A robot must not drive into an open trench, so a laser range sensor at each corner of its chassis watches the ground ahead of the wheel. Design its holder.

Datum: the chassis's vertical corner, where side face and end face meet at a right angle, and the underside of the plate that covers it.
- Plate: a 4.5 mm hole, 1 mm outward from the side face and 7 mm beyond the end face. An M4 screw comes from above.
- Sensor: 20 x 32 x 12 mm, 20 g, two M3 screws 25.4 mm apart. The middle of its mounting face lies 1 mm outward, 16 mm beyond the end and 19 mm below the plate. It looks outward along the corner's diagonal and 45° down.
- The aim must not shift when the single screw is tightened.
- Alongside the chassis, stay within 12 mm of the side face: the steered tyre passes there.
- Left and right corners; 800 a year in all.

One screw cannot stop a block from turning, so the chassis does it. The block wraps round the corner, with 0.2 mm of room at each face and a lip that reaches 8 mm back along the side. The lip is 8 mm thick, inside the 12 mm left by the tyre.

That room, with the screw's 0.25 mm of play in its hole, still lets the block turn by about 2° either way, enough to shift the aim while the screw is tightened. So with the screw still loose, the fitter turns the block clockwise, seen from above, until the chassis stops it, and holds it there: the screw then pushes it the same way and cannot move it. Every sensor ends up about 2° clockwise of its diagonal, which puts the beam 30 mm aside for each metre ahead on one hand, where the lip stops the block, and 38 mm on the other, where the end face does.

The sensor lies flat against a vertical face at 45° to the chassis. Its beam runs in that face, so the 45° downward tilt needs only the right pair of screw holes. There are four on the 25.4 mm circle. One pair suits one hand and the other pair the opposite hand.

The block is 38 mm high, with the sensor at mid-height and a hole for an M4 insert at top and bottom. Turned upside down, it serves the other corner, so one design covers all four.

Angled faces and blind holes on three sides cost nothing extra in printed PA12, which is ample for a 20 g sensor.

CAD program (build123d, mm):

```python
"""Drop block."""

import math
from functools import cache
from build123d import *

CUT = Mode.SUBTRACT
X, Y, Z = Vector(1, 0, 0), Vector(0, 1, 0), Vector(0, 0, 1)
BOTH = (-1, 1)
CHASSIS_X, CHASSIS_Y, CHASSIS_Z, CHASSIS_H = 118, 254, 122, 131
TOP_T = 5
END_T = 2
TOP_Z = CHASSIS_Z + CHASSIS_H + TOP_T
DROP_PITCH = 25.4
DROP_AT = (121, 274, 234)
DROP_LEAN = 45
DROP_SCREW = (121, 265)
END_FACE = CHASSIS_Y + 2 * END_T


def outline(corners):
    """A sketch through corners (u, v) or (u, v, radius); radii that would overlap share their side."""
    points, count = [Vector(c[:2]) for c in corners], len(corners)
    sides = [points[(k + 1) % count] - p for k, p in enumerate(points)]
    need = [c[2] * math.tan(math.radians(sides[k - 1].get_angle(sides[k])) / 2) if len(c) > 2 else 0 for k, c in enumerate(corners)]
    room = [min(1, side.length / (need[k] + need[(k + 1) % count] + 1e-12)) for k, side in enumerate(sides)]
    back = [need[k] * min(room[k - 1], room[k]) for k in range(count)]
    ends = [(p - sides[k - 1].normalized() * back[k], p + sides[k].normalized() * back[k]) for k, p in enumerate(points)]
    with BuildSketch() as sketch:
        with BuildLine():
            for k, (start, end) in enumerate(ends):
                if (start - ends[k - 1][1]).length > 1e-6:
                    Line(ends[k - 1][1], start)
                if back[k]:
                    TangentArc(start, end, tangent=sides[k - 1])
        make_face()
    return sketch.sketch


def circle_of(count, d, first=0):
    turns = [math.radians(first + 360 * k / count) for k in range(count)]
    return [(d / 2 * math.cos(t), d / 2 * math.sin(t)) for t in turns]


def prism(axis, corners, start, end, mode=Mode.ADD):
    """Extrudes an outline in (y, z) along "x", in (x, z) along "y", or in (x, y) along "z"."""
    plane, way = {"x": (Plane.YZ, X), "y": (Plane.XZ, Y), "z": (Plane.XY, Z)}[axis]
    extrude(Pos(way * start) * (plane * outline(corners)), end - start, dir=way, mode=mode)


def bosses(d, points, way, length, mode=Mode.ADD):
    with Locations([Plane(Vector(p), z_dir=way) for p in points]):
        Cylinder(d / 2, length, align=(Align.CENTER, Align.CENTER, Align.MIN), mode=mode)


def holes(d, points, way, depth):
    bosses(d, points, way, depth, CUT)


DROP_FACE = Plane((*DROP_AT[:2], 0), (1, 1, 0), (-1, 1, 0))
DROP_BLOCK_HALF = TOP_Z - TOP_T - DROP_AT[2]


@cache
def make_drop_block():
    """It sits round the chassis's corner, and serves the other hand upside down.
    It is held clockwise against the chassis, seen from above, while its screw is tightened.
    x and y run from the chassis's middle, so the corner lies at (120, 258); z = 0 is the sensor's middle, 19 below the plate."""
    side, end, (x, y, _) = CHASSIS_X + END_T + 0.2, END_FACE + 0.2, DROP_AT
    with BuildPart() as part:
        prism("z", [(x - 12, end), (side, end), (side, end - 8), (side + 8, end - 8, 2), (side + 8, y - 3, 3), (x + 17, y + 6, 2), (x + 11.5, y + 11.5, 2), (x - 12, y - 12)],
              -DROP_BLOCK_HALF, DROP_BLOCK_HALF)
        holes(4, [DROP_FACE.from_local_coords(p) for p in circle_of(4, DROP_PITCH, DROP_LEAN)], -DROP_FACE.z_dir, 5.5)
        for s in BOTH:
            holes(5, [(*DROP_SCREW, s * DROP_BLOCK_HALF)], -s * Z, 7)
    return part.part


result = make_drop_block()
```
